This is the fluid tank of a floor-standing parts washer. It holds 50 litres of gritty mineral degreaser, with the surface no more than 155 mm above the datum, which is the centre of the tank's underside (x to the right, y to the rear).

- Four leg brackets lie under the floor in the corners of a 668 x 436 mm rectangle and reach 77 mm in from its sides.
- A drain boss enters at x 120, y 0 with a 21.6 mm pilot.
- On the right end wall, an air fitting (13.2 mm) enters at y -150, 47 mm up, and an M12 cord gland at y 138, 216 mm up.
- The shut lid lies on the tank at 262 mm. Its skirt leaves 768 mm of length inside and reaches forward to y -270.
- A 600 mm hinge needs a flat upright face at y 258, 10 mm high.

Fluid weighs 500 N and parts add 200 N. Leaks are not acceptable. We build 8,000 a year.

No seam can leak if there is none, so I draw the tank in one piece from 0.91 mm DC04, the deep-drawing grade above DC01. At 8,000 a year the draw tools replace four welded corners and their rework.

The floor measures 706 x 470 mm, which puts 50 litres about 152 mm deep. The draw wants round corners and some draft: 45 mm corner radii at the floor, 17 mm inside where floor meets wall, and walls leaning out 1.5°. Along the sides, the flat of the floor still reaches out to the leg brackets' flanges.

The rim reaches 23 mm out beyond the floor's edge and then turns down 13 mm. That makes it 752 x 516 mm, leaving 8 mm to the lid's skirt at each end and 12 mm in front. The turned edge stiffens the long sides, and its 10 mm of flat takes the hinge.

The three holes are pierced after drawing, when the metal has stopped moving: 22 mm for the drain, 13.5 mm for air and 12.3 mm for the gland.

The model, in CadQuery:

```python
"""Tank."""

from math import radians, tan
import cadquery as cq

THIN = 0.91
TANK_L, TANK_W, TANK_R, TANK_H, DRAFT = 706, 470, 45, 262, 1.5
RIM, LIP = 23, 13
SLOPE = tan(radians(DRAFT))
DRAIN_AT, DRAIN_HOLE = (120, 0), 22
UNIT_Y, UNIT_UP = 114, 139
CORD_AT = (-24, 77)
GLAND_HOLE = 12.3
AIR_Y, AIR_UP, AIR_HOLE = -150, 47, 13.5
TANK = [(-TANK_R, 0), (0, 0), (SLOPE * (TANK_H - THIN), TANK_H - THIN), (RIM - THIN, TANK_H - THIN),
        (RIM - THIN, TANK_H - LIP)], THIN, (17, 4, 2)
END_WALL = cq.Plane(origin=(TANK_L / 2, 0, 0), xDir=(0, 1, 0), normal=(1, 0, -SLOPE))


def faces_of(points, t, radii):
    """Both faces of a sheet section, as corners (u, v, radius)."""
    ways = [(cq.Vector(*b) - cq.Vector(*a)).normalized() for a, b in zip(points, points[1:])]
    near, far = [], []
    for p, a, b, r in zip(points, ways[:1] + ways, ways + ways[-1:], (0, *radii, 0)):
        across = cq.Vector(0, 0, 1).cross(a + b) * (t / (1 + a.dot(b)))
        turn = a.cross(b).z
        near.append((*p, r + t * (turn > 0)))
        far.append((p[0] + across.x, p[1] + across.y, r + t * (turn < 0)))
    return near, far


def outline(corners):
    points = [c[:2] for c in corners]
    sketch = cq.Sketch().polygon(points + points[:1])
    for u, v, radius in corners:
        if radius > 0:
            sketch = sketch.vertices(cq.NearestToPointSelector((u, v, 0))).fillet(radius).reset()
    return sketch


def profile(section):
    near, far = faces_of(*section)
    return outline(near + far[::-1])


def pan(length, width, corner, wall, thickness):
    """A drawn shape: the wall's profile runs round a rounded rectangle and closes on a flat floor."""
    x, y = length / 2 - corner, width / 2 - corner
    end = cq.Workplane("XZ", origin=(length / 2, y, 0)).placeSketch(wall).extrude(y)
    bend = (
        cq.Workplane("XZ", origin=(length / 2, y, 0))
        .placeSketch(wall)
        .revolve(90, (-corner, 0, 0), (-corner, 1, 0))
    )
    side = cq.Workplane("YZ", origin=(x, width / 2, 0)).placeSketch(wall).extrude(-x)
    floor = cq.Workplane("XY").box(x, y, thickness, centered=False)
    quarter = floor.union(end).union(side).union(bend)
    return quarter.mirror("XZ", union=True).mirror("YZ", union=True)


drain = cq.Workplane("XY").center(*DRAIN_AT).circle(DRAIN_HOLE / 2).extrude(3, both=True)
wall_holes = (
    cq.Workplane(END_WALL)
    .moveTo(AIR_Y, AIR_UP)
    .circle(AIR_HOLE / 2)
    .moveTo(UNIT_Y - CORD_AT[0], UNIT_UP + CORD_AT[1])
    .circle(GLAND_HOLE / 2)
    .extrude(3, both=True)
)

result = pan(TANK_L, TANK_W, TANK_R, profile(TANK), THIN).cut(drain).cut(wall_holes)
```
